Design the chuck that carries a 100 mm wafer (flat 47.3 from the centre) up to a mask. The wafer's underside is z 0.

The chuck rests in a 90° cone, radii 17.5 to 23, apex at z -39.6. It floats there on air, levels itself against the mask by up to 1°, and is locked by vacuum. Levelling must not shift the wafer. Round the cone is a rim of 68 diameter at z -10.6, with a slot 5 wide from radius 24.5 along +y against turning.

Three 4 mm lift pins come up on radius 37 at 90°, 210° and 330°. Three banking pins with 1.5 shanks, 4 long, stand at (48.55, ±12) and (0, 51.25). A rubber seal, bore 106, 3.4 high, must stand 1.0 proud. Wafer and seal each need a vacuum port, M5 from below. Room: 123 diameter.

Flat to 3 µm, wiped with solvents. 40 a year.

If levelling is not to shift the wafer, the ball's centre has to lie in the wafer's face. A cone with its apex at -39.6 then asks for a ball of radius 39.6 / √2 = 28. Above it is a disc 120 across and 10 thick. Its underside meets the rim at 0.6 / 34, which is 1°, so the rim limits the tilt.

I turn ball and disc in one chucking from 316L, which bears the solvents uncoated, and lap the top last. Flatness is to be tested.

Four ring grooves, 1.5 wide and 0.5 deep, and a cross between them spread the vacuum. The outermost leaves 2.5 mm of land to the flat. The lift pins' holes are 6 wide, so that the chuck can tilt, and lie between two grooves.

The seal sits in a rebate 2.4 deep. The contact port beside the flat opens between wafer and seal. A 4 mm pin hole at y 29.5 serves the slot.

CAD program (CadQuery, mm):

```python
"""Wafer chuck. Its top, for a 100 mm wafer, is z = 0 and the centre of its ball."""

from math import cos, radians, sin
import cadquery as cq

PITCH = {2: 0.4, 3: 0.5, 4: 0.7, 5: 0.8, 6: 1, 8: 1.25, 10: 1.5, 12: 1.75}
DOWEL_SEAT = {3: 2.98, 4: 3.98, 6: 5.98, 8: 7.98}


def both(size, middle=0):
    return middle - size, middle + size


def polar(radius, angle):
    return radius * cos(radians(angle)), radius * sin(radians(angle))


LIFT_PIN_R = 37
LIFT_PIN_HOLE = 6
BALL_R = 28
WAFER_D = 100
WAFER_FLAT = 47.3
BANK_D = 2.5
BANK_SHANK = 1.5
BANK_L = 4
BANK_PINS = (*[(WAFER_FLAT + BANK_D / 2, y) for y in both(12)], (0, (WAFER_D + BANK_D) / 2))
CHUCK_D = 120
CHUCK_T = 10
CHUCK_PIN, CHUCK_PIN_SUNK = (0, 29.5), 6
GROOVE_R, GROOVE_W, GROOVE_DEPTH = (10, 20, 30, 44), 1.5, 0.5
WAFER_PORT_ANGLE, PORT_D = 45, 1.2
CHUCK_PORTS = (polar(GROOVE_R[-1], WAFER_PORT_ANGLE), (51.2, 0))  # wafer and contact vacuum
SEAL_R = 53
SEAL_DEPTH = 2.4

TOP = cq.Workplane("XY")
UNDERSIDE = cq.Workplane("XY", origin=(0, 0, -CHUCK_T))


def tap(body, points, size, depth):
    """Blind threads, with the tap drill three pitches deeper."""
    return (
        body.copyWorkplane(UNDERSIDE)
        .pushPoints(points)
        .circle(size / 2)
        .cutBlind(depth)
        .copyWorkplane(UNDERSIDE)
        .pushPoints(points)
        .circle(round(size - PITCH[size], 1) / 2)
        .cutBlind(depth + 3 * PITCH[size])
    )


ball_zone = cq.Workplane("XY", origin=(0, 0, -23)).rect(80, 80).extrude(23 - CHUCK_T)
chuck = (
    cq.Workplane("XY")
    .sphere(BALL_R)
    .intersect(ball_zone)
    .union(cq.Workplane("XY").circle(CHUCK_D / 2).extrude(-CHUCK_T))
    .cut(cq.Workplane("XY").circle(CHUCK_D).circle(SEAL_R).extrude(-SEAL_DEPTH))
)

for inner, outer in (both(GROOVE_W / 2, r) for r in GROOVE_R):
    chuck = chuck.cut(cq.Workplane("XY").circle(outer).circle(inner).extrude(-GROOVE_DEPTH))
for angle in both(45):
    chuck = chuck.cut(
        cq.Workplane("XY")
        .slot2D(2 * GROOVE_R[-1] - 0.4 + GROOVE_W, GROOVE_W, angle)
        .extrude(-GROOVE_DEPTH)
    )

chuck = tap(chuck, CHUCK_PORTS, 5, 4)
chuck = (
    chuck.copyWorkplane(TOP)
    .pushPoints(CHUCK_PORTS)
    .hole(PORT_D)
    .copyWorkplane(TOP)
    .polarArray(LIFT_PIN_R, 90, 360, 3)
    .hole(LIFT_PIN_HOLE)
    .copyWorkplane(TOP)
    .pushPoints(BANK_PINS)
    .cskHole(BANK_SHANK + 0.05, 2, 90, depth=BANK_L + 1)
    .copyWorkplane(UNDERSIDE)
    .pushPoints([CHUCK_PIN])
    .circle(DOWEL_SEAT[4] / 2)
    .cutBlind(CHUCK_PIN_SUNK + 0.6)
)

result = chuck
```
